This jaw carrier turns a chuck's axial pull into grip, moving 3.8 mm inward; 1,200 are needed a year, greased once a shift. From the chuck's face and axis, with the jaw fully out, its guideway is 37 mm wide, 62 mm from 18 to 33 mm deep, with a 30 mm trough to 36 mm, and ends at 105 mm radius; behind lies open space to 66 mm radius, then an 18 mm notch to 84 mm; a cover 6.2 mm deep reaches 33.5 mm out, and its sleeve behind that 27.75 mm. A wedge, 30 to 56 mm deep and drawn back 16 mm, has a nose of 30 mm radius that stands 10 mm ahead of it, and a T-groove leaning outward 13.25 degrees, its floor 33 mm out at the front, 11.5 x 38 mm with a 19.5 mm outer mouth, and pushes with 37 kN; the top jaw (serrations 1.5 mm x 60 degrees, pitch line 2 mm proud, T-nut head 22 x 8 mm, neck 14 mm) returns 28.7 kN, 19 mm ahead of the face.

Every working face slides or bears under load, so the jaw is 20MnCr5, milled from bar, case hardened and ground.

The hook reaches 70 mm deep, so about 23 mm of it stays in the groove when the wedge is right back. It is 33 mm wide on a 15 mm web. The groove's lips bear on 13.5 mm of that width, about 305 mm² after the grease holes, which gives 37,000 / 305 = 121 MPa. Fillets of 2 mm ease the wings' roots, and 1 mm lead-ins help the tip find its groove.

The two forces tip the jaw, so its rails are 59 mm wide, with round undercuts at their roots. They are 15 mm thick over their outer 36 mm, but only 6.5 mm above the pockets for the wedge's lips, and 11.5 mm at the inner end. Their inner ends taper away so that a tipping jaw does not bear on an edge.

The T-slot ends blind, which leaves a wall running under the cover against chips. Drillings lead grease from one nipple in the outer end to the rails and the hook.

CAD program (CadQuery, mm):

```python
"""Master jaw, from the middle of its outer end, level with the chuck's face.

X points outward and Z to the work; with the jaw fully out, the chuck's axis lies at x = -103.
"""

import cadquery as cq
from math import cos, radians, tan

edge = 0.5  # broken edges
play = 0.02
room = 0.5
drill_point = 118
THREAD_PITCH = {4: 0.7, 5: 0.8, 6: 1, 8: 1.25, 10: 1.5, 12: 1.75}
TAP_DRILL = {4: 3.3, 5: 4.2, 6: 5, 8: 6.8, 10: 8.5, 12: 10.2}
ring_depth = 0.5
way_w = 37
tee_top = -18
tee_bottom = -33
cavity_z = -30
wedge_angle = 13.25
groove_x = 33
groove_t = 11.5
hook_w, hook_z, web_w, root_r, lead_in = 33, -70, 15, 2, 1
hook_in, hook_out = play / 2, groove_t - play / 2
slope = tan(radians(wedge_angle))
pitch, flank, tooth_h, pitch_z = 1.5, 30, 1.1, 2
slot_w = 14
root = pitch / 4 / tan(radians(flank))  # from the pitch line
crest = tooth_h - root
jaw_end, master_l, master_teeth = 103, 71, 43
master_top_l, tooth_floor = master_teeth * pitch, pitch_z - root + 0.1  # the roots are flat
rail_w, rail_bevel, base_w, base_z = 59, 3.5, 26, -35
neck, rail_top, rail_bottom = (way_w - play) / 2, tee_top - play / 2, tee_bottom + play / 2
relief_d, relief_y, relief_z = 3, neck - 0.3, rail_top + 0.3  # round undercuts at the rails' roots
taper_l = 6  # the rails' inner ends fall away, so that the tipping jaw doesn't bear on an edge
lip_z, head_w, head_z, head_chamfer = -6.5, 23, -15.5, 4  # T-slot
nipple_z, nipple_m, well_d, well_depth = -25, 6, 15, 11
slot_x = -52  # the T-slot ends blind, round about this point, and leaves a wall that runs under the cover
land_z = cavity_z + room  # clear of the wedge
web_x, web_r, pocket_x, pocket_z, pocket_r, base_r = -31, 12, -36, -24.5, 4.5, 1.5
nipple_tap = 8
gallery_l = 58
feed_d, rail_feed_x, rail_feed_y, wing_feed_y, wedge_feed_z, wedge_feed_l = 2.5, -25, 23, 13.5, -52.5, 8.5
grease_w, grease_depth, grease_x, grease_ends = 3, 0.6, -9, {rail_top: -60, rail_bottom: -31}  # grooves in the rails
plug_m = 4
plug_tap = 5.1
index_x = -30
index_l = 4


def point_l(d):
    return d / 2 / tan(radians(drill_point / 2))


def pilot_l(m, depth):
    """How deep the tap drill goes for a thread of that depth."""
    return depth + 2 * THREAD_PITCH[m]


def turned(*profile):
    return cq.Workplane("XZ").polyline(profile).close().revolve(360, (0, 0, 0), (0, 1, 0))


def drilled(d, depth):
    return turned((0, 0), (d / 2, 0), (d / 2, -depth), (0, -depth - point_l(d)))


def tapped(m, depth, drill_depth=None):
    """A blind tapped hole, with its countersink."""
    thread = turned((0, 0), (m / 2 + edge, 0), (m / 2, -edge), (m / 2, -depth), (0, -depth))
    return thread.union(drilled(TAP_DRILL[m], drill_depth or pilot_l(m, depth)))


def scribed():
    """An index line, from its end along Y."""
    return (
        cq.Workplane("XZ")
        .polyline([(-ring_depth, 0), (ring_depth, 0), (0, -ring_depth)])
        .close()
        .extrude(-2 * index_l)
        .union(cq.Solid.makeCone(0, ring_depth, ring_depth, pnt=cq.Vector(0, 0, -ring_depth)))
    )


def placed(tool, plane):
    return tool.val().moved(plane.location)


def both_sides(*half):
    """A section that is symmetric about its upright."""
    return [*half, *[(-u, v) for u, v in reversed(half)]]


def teeth(start, count):
    """The outline of a row of teeth that point up, from a root at x = start toward -x."""
    run = tooth_h * tan(radians(flank))
    tooth = [(0, -root), (run, crest), (pitch - run, crest)]
    return [(start - k * pitch - u, v) for k in range(count) for u, v in tooth] + [(start - count * pitch, -root)]


def hook_x(z, out):
    """The master jaw's x at height z, on the face that lies 'out' beyond the floor of the wedge's groove."""
    return groove_x - jaw_end + (cavity_z - z) * slope + out / cos(radians(wedge_angle))


master_plan = [(x, y) for y, x in both_sides((way_w / 2, 0), (rail_w / 2, -rail_bevel), (rail_w / 2, -master_l))]
slot_half = [(head_w / 2, lip_z), (head_w / 2, head_z + head_chamfer), (head_w / 2 - head_chamfer, head_z)]
hook_tip = [(hook_x(z, out), z) for z, out in ((hook_z + 2 * lead_in, hook_in), (hook_z, hook_in + lead_in), (hook_z, hook_out - lead_in))]
nipple_place = cq.Plane(origin=(-well_depth, 0, nipple_z), xDir=(0, 0, -1), normal=(1, 0, 0))
hook_face = cq.Plane(origin=(hook_x(wedge_feed_z, hook_in), 0, wedge_feed_z), xDir=(0, 1, 0), normal=(-1, 0, -slope))
riser_end = hook_face.toWorldCoords((0, 0, -wedge_feed_l))
riser_l = head_z - riser_end.z + feed_d
rail_plugs = [
    cq.Plane(origin=(rail_feed_x, side * rail_w / 2, nipple_z), xDir=(1, 0, 0), normal=(0, side, 0)) for side in (1, -1)
]
rail_feeds = [(rail_feed_x, side * rail_feed_y) for side in (1, -1)]


def lip_room():
    """Beside the web, where a lip of the wedge runs."""
    below = hook_z - groove_t
    return (
        cq.Workplane("XZ", origin=(0, -web_w / 2, 0))
        .polyline([(hook_x(below, hook_out), below), (hook_x(pocket_z, hook_out), pocket_z), (pocket_x, pocket_z),
                   (pocket_x, base_z), (0, base_z), (0, below)])
        .close()
        .extrude(rail_w)
        .edges("|Y and >Z")
        .fillet(pocket_r)
        .edges(cq.selectors.NearestToPointSelector((pocket_x, -(web_w + rail_w) / 2, base_z)))
        .fillet(base_r)
        .faces(">Y")
        .edges()
        .fillet(root_r)
    )


# neck, rails and base
jaw = (
    cq.Workplane("YZ")
    .polyline(both_sides((neck, tooth_floor), (neck, rail_top), (rail_w / 2, rail_top), (rail_w / 2, rail_bottom),
                         (base_w / 2, rail_bottom), (base_w / 2, base_z)))
    .close()
    .extrude(-master_l)
)
relief_shift = relief_d * cos(radians(45))
for side in (1, -1):
    jaw = jaw.cut(
        cq.Workplane("YZ")
        .pushPoints([(side * (relief_y + relief_shift), relief_z + relief_shift)])
        .slot2D(3 * relief_d, relief_d, 90 - side * 45)
        .extrude(-master_l)
    )
# the rails' outer ends follow the rim
jaw = jaw.intersect(cq.Workplane("XY").polyline(master_plan).close().extrude(master_l, both=True))
for side in (1, -1):
    jaw = jaw.cut(
        cq.Workplane("XZ", origin=(0, side * rail_w / 2, 0))
        .polyline([(-master_l, rail_top), (-master_l, rail_top - room), (taper_l - master_l, rail_top)])
        .close()
        .extrude(rail_w / 2 - neck - room, both=True)
    )
# step under the cover
jaw = jaw.cut(
    cq.Workplane("XY", origin=(-master_top_l - master_l, 0, lip_z))
    .box(master_l, rail_w, master_l, centered=(False, True, False))
)
jaw = jaw.cut(
    cq.Workplane("XY", origin=(pocket_x - pocket_r - master_l, 0, land_z - master_l))
    .box(master_l, rail_w, master_l, centered=(False, True, False))
)

# hook and web; the tip is narrowed to find its groove
hook = (
    cq.Workplane("XZ")
    .polyline([(hook_x(land_z, hook_in), land_z), *hook_tip, (web_x, base_z), (0, base_z), (0, land_z)])
    .close()
    .extrude(hook_w / 2, both=True)
    .edges(cq.selectors.NearestToPointSelector((web_x, 0, base_z)))
    .fillet(web_r)
)
jaw = jaw.union(hook)
# the base keeps its width
jaw = jaw.cut(
    cq.Workplane("YZ")
    .pushPoints([(side * (rail_w + base_w) / 4, (rail_bottom + base_z) / 2) for side in (1, -1)])
    .rect((rail_w - base_w) / 2, rail_bottom - base_z)
    .extrude(pocket_x - pocket_r)
)
pocket = lip_room()
jaw = jaw.cut(pocket.mirror("XZ")).cut(pocket)
jaw = jaw.cut(cq.Workplane(hook_face).rect(3 * master_l, 3 * master_l).extrude(master_l))

jaw = jaw.union(
    cq.Workplane("XZ", origin=(0, 0, pitch_z))
    .polyline([*teeth(0, master_teeth), (-master_top_l, -pitch), (0, -pitch)])
    .close()
    .extrude(neck, both=True)
)
# T-slot
jaw = jaw.cut(cq.Workplane("YZ").polyline(both_sides(*slot_half)).close().extrude(slot_x))
jaw = jaw.cut(turned((0, lip_z), *slot_half, (0, head_z)).translate((slot_x, 0, 0)))
jaw = jaw.cut(cq.Workplane("XY", origin=(-master_l / 2, 0, 0)).box(master_l, slot_w, -2 * lip_z))
index_place = cq.Plane(origin=(index_x, neck, pitch_z - index_l), xDir=(-1, 0, 0), normal=(0, 1, 0))
jaw = jaw.cut(placed(scribed(), index_place))

# Grease goes from the nipple along a gallery, across to both faces of both rails, and down the hook to its
# inner face and through its wings. At every stroke each outlet lies under a running face, so all share the pressure.
jaw = jaw.copyWorkplane(cq.Workplane("YZ", origin=(0, 0, nipple_z))).cskHole(well_d, well_d + 2 * edge, 90, well_depth)
jaw = jaw.cut(placed(tapped(nipple_m, nipple_tap, gallery_l - well_depth), nipple_place))
for rail_plug in rail_plugs:
    jaw = jaw.cut(placed(tapped(plug_m, plug_tap, rail_w / 2), rail_plug))
jaw = jaw.cut(
    cq.Workplane("XY", origin=(0, 0, rail_top))
    .pushPoints(rail_feeds)
    .circle(feed_d / 2)
    .extrude(rail_bottom - rail_top)
)
for z, end in grease_ends.items():
    jaw = jaw.cut(
        cq.Workplane("XY", origin=(0, 0, z))
        .pushPoints([((grease_x + end) / 2, y) for _, y in rail_feeds])
        .slot2D(grease_x - end + grease_w, grease_w)
        .extrude(grease_depth, both=True)
    )
jaw = jaw.cut(tapped(plug_m, plug_tap, riser_l).translate((riser_end.x, 0, head_z)))
jaw = jaw.cut(cq.Workplane(hook_face).slot2D(2 * wing_feed_y + grease_w, grease_w).extrude(-grease_depth))
jaw = jaw.cut(placed(drilled(feed_d, wedge_feed_l - 1), hook_face))
jaw = jaw.cut(
    cq.Workplane(hook_face)
    .pushPoints([(wing_feed_y, 0), (-wing_feed_y, 0)])
    .circle(feed_d / 2)
    .extrude(-groove_t)
)

result = jaw
```
